- One of two legs that hold a wheel under a screw jack, one on each side of the tyre.
- Datum is the axle's centre. The tyre is 260 mm in diameter and 85 mm wide. The legs' inner faces are 105 mm apart.
- Above, the leg meets the underside of a flat steel crown, 146 mm over the datum and 56 mm wide along the direction of travel.
- Below, it holds the end of a 20 mm axle that stops at the leg's inner face and has an M10 thread.
- The wheel carries 600 N. Pushed across a rut, it also sees 200 N sideways, shared by both legs.
- It works in wet soil, mud and spray. Forty are made a year.

The sideways push sets the thickness. Each leg takes 100 N at the axle, 146 mm below the crown. If the axle is counted as a hinge, that is 14.6 N m on a section 56 mm wide and 4.76 mm thick, or 69 MPa. Mild steel S235 has ample reserve, and it welds to the crown without special care.

The leg is laser-cut flat, with no bend. It keeps the crown's full 56 mm over its upper half, where the bending is greatest, and then tapers to a round eye of 18 mm radius. The eye leaves 12.5 mm of steel round an 11 mm hole, through which an M10 screw draws the leg against the axle's end.

Zinc plating comes after welding, so the seams are covered too.

The part in build123d (millimetres):

```python
"""Fork leg."""

from build123d import *

AXLE_BOLT = 10
FORK_W = 56
FORK_DROP = 146
FORK_EYE = 18
FORK_LEG = 4.76
CLEAR = {3: 3.4, 4: 4.5, 5: 5.5, 6: 6.6, 8: 9, 10: 11}

with BuildPart() as leg:
    with BuildSketch():
        with BuildLine():
            Polyline((FORK_EYE, 0), (FORK_W / 2, FORK_DROP / 2), (FORK_W / 2, FORK_DROP), (-FORK_W / 2, FORK_DROP), (-FORK_W / 2, FORK_DROP / 2), (-FORK_EYE, 0))
            ThreePointArc((-FORK_EYE, 0), (0, -FORK_EYE), (FORK_EYE, 0))
        make_face()
        Circle(CLEAR[AXLE_BOLT] / 2, mode=Mode.SUBTRACT)
    extrude(amount=FORK_LEG)

result = leg.part
```
